A caged drone lands on four feet. This one, at the right rear, also anchors two thin rods that brace the propeller cage.

Datum: floor level below the middle of the fork's outer face. "Out" is away from the hull; left and right are seen from above with out pointing up.

- Fork: 6 mm thick, with a flat tip 6.3 mm wide, 10 mm above the floor. It has an M2.5 thread 14 mm up, open to its outer face.
- Rod A: 3 mm across, ends 13.7 mm out, 7.4 mm right and 13 mm up. It climbs at 28.5°, heading 33° right of out.
- Rod B: 3 mm across, ends 20.1 mm out, 10.5 mm left and 11.7 mm up. It climbs at 30.5°, heading 31° left of out.
- Rods are bonded in.
- Load: 41 N if this foot lands first.
- Wet, dusty steel floors. 150 a year.

Two rods at odd compound angles and a fork have to meet in one small piece. Laser-sintered PA12 makes those angles without tools or fixtures.

The body is a round shoe, 19.6 mm across and 17.5 mm high. A rebate cut 10 mm above the floor lets the fork's tip stand on a ledge, so landing load goes through in compression: 41 N on 6.3 × 6 mm is 1.1 MPa. The M2.5 screw only holds the shoe on. Its head is sunk, with 6 mm of nylon under it.

Each rod has a sleeve 6.6 mm across with a 3.3 mm bore, which leaves 0.15 mm all round for adhesive and a 1.65 mm wall. The rod is gripped over 15 mm. The outer part of the sole slopes up at 31°, so on a level floor the foot stands on its inner half, under the fork. The solid root of rod B's sleeve reaches below that slope, to 0.9 mm above the floor: a foot that comes down tipped outward by more than about 8° lands on it.

The part in FreeCAD (millimetres):

```python
"""Rear foot right.

The origin is at floor level on the shoe's axis, 2.5 mm out from the brief's datum; -y points out, -x right and z up.
"""

import math
import FreeCAD as App
import Part
from FreeCAD import Vector

REAR_ROTOR = (132, 119)
DECK_Z = 149
GUARD_T = 2
GUARD_Z = DECK_Z - GUARD_T
POST_L = 45
POST_R = 96.5
RAIL_TOP = GUARD_Z - POST_L
RAIL_Z = RAIL_TOP - GUARD_T
REAR_POSTS = (39, 114, 179, 247, 315)
REAR_ARM = 225  # from each motor toward the hull
GLUE_PLAY = 0.3  # between a sintered face and what is bonded to it
FORK_T = 6
FORK_PIN_Z = 14
FORK_TIP_Z = 10
REAR_FORK = ((58, 40), 135, 23)  # middle, direction, half span
FOOT_R, FOOT_H, FOOT_OUT = 9.8, 17.5, 5.5
ROD_D = 3
ROD_START = 8
ROD_GRIP = 15
SOCKET_D = 8.2
SOCKET_DROP = 3
END_ROD, SIDE_ROD = (168, 28.5), (160, 30.5)  # length, slope
CLEAR = {1.6: 1.8, 2: 2.4, 2.5: 2.9, 3: 3.4}  # clearance holes
CAP_HEAD = {1.6: 3, 2: 3.8, 2.5: 4.5, 3: 5.5}


def polar(r, angle):
    return Vector(r * math.cos(math.radians(angle)), r * math.sin(math.radians(angle)), 0)


(x, y), angle, _ = REAR_FORK
turn = App.Rotation(Vector(0, 0, 1), angle)
place = App.Placement(Vector(x, y, 0) + turn.multVec(Vector(0, -FOOT_OUT, 0)), turn)

shoe = Part.makeCylinder(FOOT_R, FOOT_H)
shoe = shoe.makeFillet(4, [e for e in shoe.Edges if isinstance(e.Curve, Part.Circle)])

# the outer part of the sole slopes up
below = Part.makeBox(60, 60, 30, Vector(-30, -30, -30))
below.Placement = App.Placement(Vector(0, -1, 0), App.Rotation(Vector(0, 0, 1), Vector(0, 0.6, 1)))
shoe = shoe.cut(below)

bosses, bores = [], []
for post_angle, (length, slope) in zip((REAR_POSTS[3], REAR_POSTS[1]), (END_ROD, SIDE_ROD)):
    post = Vector(REAR_ROTOR[0], REAR_ROTOR[1], RAIL_Z - SOCKET_DROP) + polar(POST_R, REAR_ARM + post_angle)
    start = place.inverse().multVec(post)
    reach = math.hypot(start.x, start.y)
    # each rod runs down from its post toward the shoe's axis
    way = Vector(-start.x, -start.y, -reach * math.tan(math.radians(slope)))
    way.normalize()
    end = ROD_START + length
    root = (reach - 0.7 * FOOT_R) / math.cos(math.radians(slope))
    bosses.append(Part.makeCylinder((SOCKET_D - 1.6) / 2, root - end + ROD_GRIP, start + way * (end - ROD_GRIP), way))
    bores.append(Part.makeCylinder((ROD_D + GLUE_PLAY) / 2, ROD_GRIP + 1, start + way * (end - ROD_GRIP - 1), way))

for boss in bosses:
    shoe = shoe.fuse(boss)
shoe = shoe.removeSplitter()
for bore in bores:
    shoe = shoe.cut(bore)

# the fork's tip stands in this rebate
fork_face = FOOT_OUT - FORK_T / 2
shoe = shoe.cut(Part.makeBox(3 * FOOT_R, FOOT_R, FOOT_H, Vector(-1.5 * FOOT_R, fork_face, FORK_TIP_Z)))

head = Vector(0, fork_face - 6, FORK_PIN_Z)
shoe = shoe.cut(Part.makeCylinder(CLEAR[2.5] / 2, 6, head, Vector(0, 1, 0)))
shoe = shoe.cut(Part.makeCylinder((CAP_HEAD[2.5] + 0.4) / 2, 10, head, Vector(0, -1, 0)))

result = shoe.removeSplitter().mirror(Vector(0, 0, 0), Vector(1, 0, 0))
Part.show(result)
```
